Between a gripper's base plate and its arm there is a gap of 47 mm to bridge. The arm above is a channel 38 mm wide, whose underside is flat over the middle 26 mm. The plate below has one locating slot, 28.2 x 3.2 mm and 3 mm deep, running along the arm with its centre 17.5 mm to one side of the arm's middle plane; a tube lies directly under part of that slot. Up to 50 mm of length along the arm is free. In handling, the arm may be pushed sideways with 200 N. The joints are welded, and 24 posts are needed a year.

A block 47 mm high would add needless mass, so I fold 3 mm S235 sheet into a deep U and stand it on its legs. The web carries the arm. It is 38 mm wide like the arm, and the same bend radius gives both the same flat to meet on.

The legs are 44 mm long. If each took half the side push as a plain cantilever, its root would see 100 x 47 / 66 = 71 MPa, which is comfortable for S235.

One leg has a tab 28 mm long in the slot, so the post finds its place without a jig. The tab is 2.5 mm deep and so stays clear of the tube. The laser cuts it with the blank. Because the legs are deep, the second bend needs a gooseneck tool.

The part in build123d (millimetres):

```python
"""Post, drawn upside down: the web lies on z = 0 and the legs stand up. x runs along the arm from one end of the post, and y = 0 is the arm's middle plane."""

from build123d import *

SHEET = 3
BEND_R = 3
TUBE = 25
TAB_H = 2.5
SOLE = 2
PLATE_TOP = SOLE + TUBE + SHEET
POST_LEN = 44
POST_TAB = 28  # length of the tab on the end of one leg
ARM_Z = SOLE + 3 * TUBE  # underside
ARM_WIDE = 38
POST_H = ARM_Z - PLATE_TOP
LOW = (Align.CENTER, Align.CENTER, Align.MIN)


def bent_channel(length, width, height, slots=()):
    """Sheet bent to a U, open upward, from x = 0, with slots in its floor."""
    with BuildPart() as channel:
        with BuildSketch(Plane.YZ) as section:
            Rectangle(width, height, align=(Align.CENTER, Align.MIN))
            with Locations((0, SHEET)):
                Rectangle(width - 2 * SHEET, height, align=(Align.CENTER, Align.MIN), mode=Mode.SUBTRACT)
            outer, inner, _ = section.vertices().group_by(Axis.Y)
            fillet(outer, BEND_R + SHEET)
            fillet([section.vertices().sort_by_distance(v)[0] for v in inner], BEND_R)
        extrude(amount=length)
        for x, y, along, across in slots:
            with Locations((x, y, 0)):
                Box(along, across, SHEET, align=LOW, mode=Mode.SUBTRACT)
    return channel.part


blank = bent_channel(POST_LEN, ARM_WIDE, POST_H)
with BuildPart() as post:
    add(blank)
    with Locations((POST_LEN / 2, (ARM_WIDE - SHEET) / 2, POST_H)):
        Box(POST_TAB, SHEET, TAB_H, align=LOW)

result = post.part
```
